We need the cover that closes a toy's solar panel from above and holds its cell. Every bit of shade on the cell slows the toy, and the sun often comes in low.

Datum: the centre of the seam, z up. The lower half is round, 51 mm across. It has four hexagon sockets at x ±8, y ±18, 2.2 mm across flats at the mouth, 2.0 from 1.9 mm down, and 3 deep.

The cell, 33 × 28 × 2 mm, is pressed up by foam from below. Its top must come to rest at z 1.5. Locating horns round it rise to z 1.0, within 36 × 31 mm.

A child presses the cover on with a thumb and lifts it with a fingernail, without tools. All edges get touched. 200,000 a year.

The foam pushes the cell upwards, so a lip over its edge is all that is needed to hold it. The lip covers 0.6 mm all round. The window is then 31.8 × 26.8 mm and leaves 92% of the cell's face open. Its upper edge is bevelled by 0.6 mm, so that the rim, 1 mm thick, throws less shade in low sun.

The cover is a shallow ABS moulding, 51 mm across and 2.5 high. The underside of its top is at 1.5 mm, which sets the cell's height and clears the horns by 0.5.

Four round pins of 2.08 mm are 0.08 tight across the sockets' flats. They are 2.6 mm long with a lead-in of 0.3, so only a short band behind the tip grips. I expect about 28 N a pin, to be tested. That suits a thumb that closes one corner after another. Pushed down flat, all four would take over 100 N.

The outer top edge is rounded by 1.3 mm.

A plain rim would give a fingernail no hold: it lies flush with the lower half, and the 0.2 mm round on its lower edge is too small a groove for a nail. So the rim has a notch in its lower edge, just outside one pin, 10 mm wide, 0.8 high and right through the 1 mm wall. The nail reaches in over the lower half's edge and lifts that corner first. Each pin resists lifting with about the same 28 N, so that is to be tested with a child's fingernail too.

The model, in build123d:

```python
"""Panel bezel."""

from build123d import *

TIGHT = 0.08  # interference of the pins across the sockets' flats
LEAD_IN = 0.3
BEZEL_WALL = 1
PANEL_D, BOWL_H, BEZEL_H, BEZEL_EDGE = 51, 9.6, 2.5, 1.3
CELL_W = 33
CELL_L = 28
WINDOW_LAP, WINDOW_BEVEL = 0.6, 0.6  # the bezel laps over the cell all round, and shuts it in
WINDOW_W, WINDOW_L = CELL_W - 2 * WINDOW_LAP, CELL_L - 2 * WINDOW_LAP
BEZEL_PIN_X, BEZEL_PIN_Y, BEZEL_PIN_D, BEZEL_PIN_L = 8, 18, 2, 2.6
BEZEL_PINS = [(x, y) for x in (-BEZEL_PIN_X, BEZEL_PIN_X) for y in (-BEZEL_PIN_Y, BEZEL_PIN_Y)]
NAIL_NOTCH_W, NAIL_NOTCH_H, NAIL_NOTCH_ANGLE = 10, 0.8, 66  # degrees from +x, just outside one pin
ON_FLOOR = (Align.CENTER, Align.CENTER, Align.MIN)


def rounded_outline(corners):
    """A polygon of corners (u, v, radius); radius 0 stays sharp."""
    with BuildSketch() as sketch:
        Polygon(*[(u, v) for u, v, _ in corners], align=None)
        for u, v, radius in corners:
            if radius:
                fillet(sketch.vertices().sort_by_distance((u, v, 0))[0], radius)
    return sketch.sketch


def peg(d, length, lead=LEAD_IN):
    """A peg standing on z = 0, with a lead-in at its tip."""
    with BuildPart() as part:
        Cylinder(d / 2, length, align=ON_FLOOR)
        chamfer(part.edges().sort_by(Axis.Z)[-1], lead)
    return part.part


r, under = PANEL_D / 2, BEZEL_H - BEZEL_WALL
with BuildPart() as bezel:
    section = rounded_outline([(0, under, 0), (r - BEZEL_WALL - 0.1, under, 0.4), (r - BEZEL_WALL, 0, 0), (r, 0, 0.2),
                               (r - 0.1, BEZEL_H, BEZEL_EDGE), (0, BEZEL_H, 0)])
    revolve(Plane.XZ * section, Axis.Z)
    with Locations(*BEZEL_PINS):
        Cylinder(BEZEL_PIN_D / 2 + 0.3, under, align=ON_FLOOR)
    with Locations(*[Pos(x, y) * Rot(180, 0, 0) for x, y in BEZEL_PINS]):
        add(peg(BEZEL_PIN_D + TIGHT, BEZEL_PIN_L))
    Box(WINDOW_W, WINDOW_L, BOWL_H, mode=Mode.SUBTRACT)
    chamfer(bezel.edges().group_by(Axis.Z)[-1].filter_by(GeomType.LINE), WINDOW_BEVEL)
    with PolarLocations(PANEL_D / 2, 1, NAIL_NOTCH_ANGLE):  # a fingernail lifts the bezel here
        Box(4 * BEZEL_WALL, NAIL_NOTCH_W, 2 * NAIL_NOTCH_H, mode=Mode.SUBTRACT)

result = bezel.part
```
